Could you do the white outer skin for the low side bar that ties our banquet chair's front and rear legs? It goes round a bent steel tube, 14 mm outside and 11 inside.

Datum is the bar's rear end, z forward, x outward. The axis goes through (0, 0), (0, 46), (52, 165) and (52, 319), with bend radii of 80 and 350 at the middle two. The tube stops 2 mm short of both ends, and its mouths are countersunk to 12.2 mm. A 10.6 mm pin enters each end. The bar faces a round seat on each frame, 18 mm across and 0.5 mm away.

It should match the chair's bamboo look. In a stack the chair rests partly on this bar, about 150 N, and it lives outdoors. 100,000 a year.

White polypropylene, injection moulded straight over the tube, needs no paint that stacking could chip. It has to be a UV-stabilised grade, because plain polypropylene turns brittle in sunlight and this bar lives outdoors. I make it 18 mm across to run on from the round seats at its ends, which leaves an even 2 mm over the steel.

The bar's axis lies in one plane, so the mould parts along that plane and the bends cost nothing in tooling. Three pairs of rings, about 1 mm proud, sit 63, 133 and 203 mm along from the rear end. The parting runs through them as well, so they release without slides.

At each end the plastic runs 2 mm past the tube and covers its sawn edge. That also takes up scatter in the tube's length. The mouth through this cover is 12.2 mm, the same as the countersink behind it, so the mould's plug can close the bore during the shot and the pin finds its way in afterwards.

CAD program (CadQuery, mm):

```python
"""Side brace."""

from math import atan2, cos, degrees, sin, tan
import cadquery as cq

FOOT, KNEE, TOP = (177, 0, 4.6), (133, 77, 500), (172, 1, 918)
KNEE_R = 1000
SMALL_BEAD = (3, 1.05)
FRONT_X = 176
FRONT_Y = 404
FRONT_RINGS = (98, 195, 279, 358)
REAR_STRETCHER_Z = FRONT_RINGS[3]
BRACE_D, BRACE_X = 18, 124  # it leaves the rear stretcher inside the upright, clear of a stacked chair's leg
BRACE_BENDS = ((46, 80), (165, 350))  # distance from the rear end, radius
BRACE_RINGS = (63, 133, 203)
LEG_TUBE = 22
RUNG = (14, 1.5)
RUNG_BORE = RUNG[0] - 2 * RUNG[1]
END_COVER = 2
LEAD_IN = 0.6  # an open tube's end is countersunk, as the seat of the mould's sprung plug
PIN_IN = 6
BRACE_GAP = 0.5
LEG, BACK = cq.Vector(KNEE) - cq.Vector(FOOT), cq.Vector(TOP) - cq.Vector(KNEE)
KNEE_ANGLE = LEG.getAngle(BACK)
LEG_RUN = LEG.Length - KNEE_R * tan(KNEE_ANGLE / 2)
KNEE_RUN = KNEE_R * KNEE_ANGLE


def facing(origin, axis, toward):
    """A place with its z along the axis, and its x as near to `toward` as can be."""
    axis = axis.normalized()
    return cq.Plane(origin, toward - axis * toward.dot(axis), axis).location


def station(run):
    """The place so far along an upright, from its own foot."""
    bent = min(max(run - LEG_RUN, 0), KNEE_RUN)
    return (
        cq.Location((KNEE_R, 0, LEG_RUN))
        * cq.Location((0, 0, 0), (0, 1, 0), degrees(bent / KNEE_R))
        * cq.Location((-KNEE_R, 0, run - LEG_RUN - bent))
    )


def post(z):
    """The point of an upright's axis at that height."""
    upright_place = facing(FOOT, LEG, BACK)
    run = z
    for _ in range(5):
        run += z - (upright_place * station(run)).toTuple()[0][2]
    return (upright_place * station(run)).toTuple()[0]


BRACE_Y = post(REAR_STRETCHER_Z)[1] + RUNG[0] / 2 + PIN_IN + BRACE_GAP
BRACE_STEP, BRACE_L = FRONT_X - BRACE_X, FRONT_Y - LEG_TUBE / 2 - PIN_IN - BRACE_GAP - BRACE_Y


def ring_pair(d, bead):
    """Two bamboo rings on a member of diameter d."""
    r, (width, height) = d / 2, bead
    return (
        cq.Workplane("XZ")
        .moveTo(r + 0.3, 0)
        .threePointArc((r + height, width / 2), (r - 0.3, width))
        .lineTo(r - 1, width)
        .lineTo(r - 1, -width)
        .lineTo(r - 0.3, -width)
        .threePointArc((r + height, -width / 2), (r + 0.3, 0))
        .close()
        .revolve(360, (0, 0, 0), (0, 1, 0))
    )


def brace_path(short=0):
    (z1, r1), (z2, r2) = BRACE_BENDS
    lean = atan2(BRACE_STEP, z2 - z1)
    start = z1 - r1 * tan(lean / 2)
    end = z2 + r2 * tan(lean / 2)
    return (
        cq.Workplane("XZ")
        .moveTo(0, short)
        .lineTo(0, start)
        .tangentArcPoint((r1 * (1 - cos(lean)), start + r1 * sin(lean)), relative=False)
        .lineTo(BRACE_STEP - r2 * (1 - cos(lean)), end - r2 * sin(lean))
        .tangentArcPoint((BRACE_STEP, end), relative=False)
        .lineTo(BRACE_STEP, BRACE_L - short)
        .wire()
    )


def brace_rod(d, short=0):
    """A solid round rod along the brace's path."""
    return cq.Workplane("XY", origin=(0, 0, short)).circle(d / 2).sweep(brace_path(short))


def brace_body():
    path = brace_path().val()
    ring = ring_pair(BRACE_D, SMALL_BEAD).val()
    body = brace_rod(BRACE_D)
    for s in BRACE_RINGS:
        t = s / path.Length()
        place = facing(path.positionAt(t), path.tangentAt(t), cq.Vector(0, -1, 0))
        body = body.union(cq.Workplane(obj=ring.moved(place)))
    return body


def mouth(x, z):
    """The mouth in the plastic at an open tube's end, running on into the tube's room."""
    return cq.Workplane("XY", origin=(x, 0, z)).circle(RUNG_BORE / 2 + LEAD_IN).extrude(2 * END_COVER)


result = (
    brace_body()
    .cut(brace_rod(RUNG[0], END_COVER))
    .cut(mouth(0, 0))
    .cut(mouth(BRACE_STEP, BRACE_L - 2 * END_COVER))
)
```
